At the back of a cleaning robot, the removable top shell and the fixed rear cover both need a firm hold above an electronics shelf. Heights are from the shelf's top, widths from the post's middle, and depths forward from the cover's inner face.
- Shelf: steel, 4 mm thick, its rear edge in line with the cover's inner face. It has two slots, 12.2 mm long and 4.1 deep, open to that edge, centred 30 mm to each side.
- Top shell: its underside lies 146 mm up and rises 0.6 degrees to the rear. Two M4 screws come from above, 32 mm to each side and 19 deep.
- Rear cover: two M4 screws from behind, in the middle, 30 and 120 mm up.
- Load: somebody leans on the shell with 200 N, possibly all on one post.
- Indoors, damp air.
- 1,200 a year.

Shell and cover meet at a right angle, so one bent strip can hold both. I cut it from 4 mm S235, which welds to the steel shelf and gives the M4 screws 4 mm of thread. That saves inserts and nuts which a fitter could drop.

The post is 84 mm wide, which leaves 10 mm from the middle of each top hole to the edge. Its flange reaches 30 mm forward and follows the shell's 0.6 degrees, so the shell lies flat on it.

Two 12 mm tabs drop into the shelf's slots and set the place before welding. They are also the weakest section. With 200 N at the flange's tip, 28 mm from the upright's middle, they see 5,600 N mm over 64 mm³, or 88 MPa, even without help from the weld between them. The steel yields at 235 MPa.

The inside bend radius is 5 mm. The threads are tapped after bending, so that they stay in line with their screws. Bare S235 would rust in damp air, so the post is painted black after welding, with its threads plugged.

The part in FreeCAD (millimetres):

```python
"""Rear post. x = 0 is its middle, y runs to the rear and z up; the shelf's top lies at z = 250 and the cover's inner face at y = 40."""

import math
import FreeCAD as App
import Part
from FreeCAD import Vector

SIDES = (1, -1)  # left, right


def sin(a):
    return math.sin(math.radians(a))


def cos(a):
    return math.cos(math.radians(a))


def tan(a):
    return math.tan(math.radians(a))


WALL, DRAFT = 3, 0.6  # the wall of shell and cover, and the degrees by which the shell rises to the rear
BEND_R = 1.25  # inside radius of bent sheet, in thicknesses
SEAM_Y = 33
BACK_Y = 43
DECK_Z = 399
REAR_POST_X, DECK_SCREW = 253, (32, 21)
COVER_SCREWS = [(s * REAR_POST_X, z) for s in SIDES for z in (280, 370)]
SHELF_Z = (246, 250)
PLATE_T = 4
REAR_TABS = ((-30, 12), (30, 12))
DECK = App.Placement(Vector(0, SEAM_Y, DECK_Z), App.Rotation(Vector(1, 0, 0), DRAFT)) * App.Placement(Vector(0, -SEAM_Y, 0), App.Rotation())

REAR_POST_Y = BACK_Y - WALL


def flange_z(y):
    """Height of the top flange's middle line at y."""
    return DECK_Z - WALL - PLATE_T / 2 + (y - SEAM_Y) * tan(DRAFT)


def round_bend(shape, corner, radius):
    """Round the edge along x that passes through corner."""
    edges = [e for e in shape.Edges if (e.CenterOfMass - corner).Length < 0.01]
    return shape.makeFillet(radius, edges)


def tab(middle, length, root, tip):
    """A tab on a plate's edge, which stands in a slot of the next plate."""
    return Part.makeBox(length, PLATE_T, abs(tip - root), Vector(middle - length / 2, REAR_POST_Y - PLATE_T, min(root, tip)))


# Bent sheet
front_y = REAR_POST_Y - PLATE_T
rise = PLATE_T / 2 / cos(DRAFT)
outer = Vector(0, REAR_POST_Y, flange_z(REAR_POST_Y) + rise)
inner = Vector(0, front_y, flange_z(front_y) - rise)
end = Vector(0, 10, flange_z(10))
half = Vector(0, -sin(DRAFT), cos(DRAFT)) * (PLATE_T / 2)
points = [
    Vector(0, front_y, SHELF_Z[1]),
    Vector(0, REAR_POST_Y, SHELF_Z[1]),
    outer,
    end + half,
    end - half,
    inner,
]
section = Part.Face(Part.makePolygon(points + [points[0]]))
section.translate(Vector(-42, 0, 0))
post = section.extrude(Vector(84, 0, 0))
post = round_bend(post, inner, BEND_R * PLATE_T)
post = round_bend(post, outer, BEND_R * PLATE_T + PLATE_T)

# Tabs
post = post.fuse([tab(*at, SHELF_Z[1], SHELF_Z[0]) for at in REAR_TABS]).removeSplitter()

# Screw holes
down = DECK.Rotation.multVec(Vector(0, 0, -1))
holes = [Part.makeCylinder(4 / 2, 8, DECK.multVec(Vector(s * DECK_SCREW[0], DECK_SCREW[1], 0)), down) for s in SIDES]
holes += [Part.makeCylinder(4 / 2, 8, Vector(0, BACK_Y, z), Vector(0, -1, 0)) for _, z in COVER_SCREWS[:2]]
post = post.cut(holes)

result = post
Part.show(result)
```
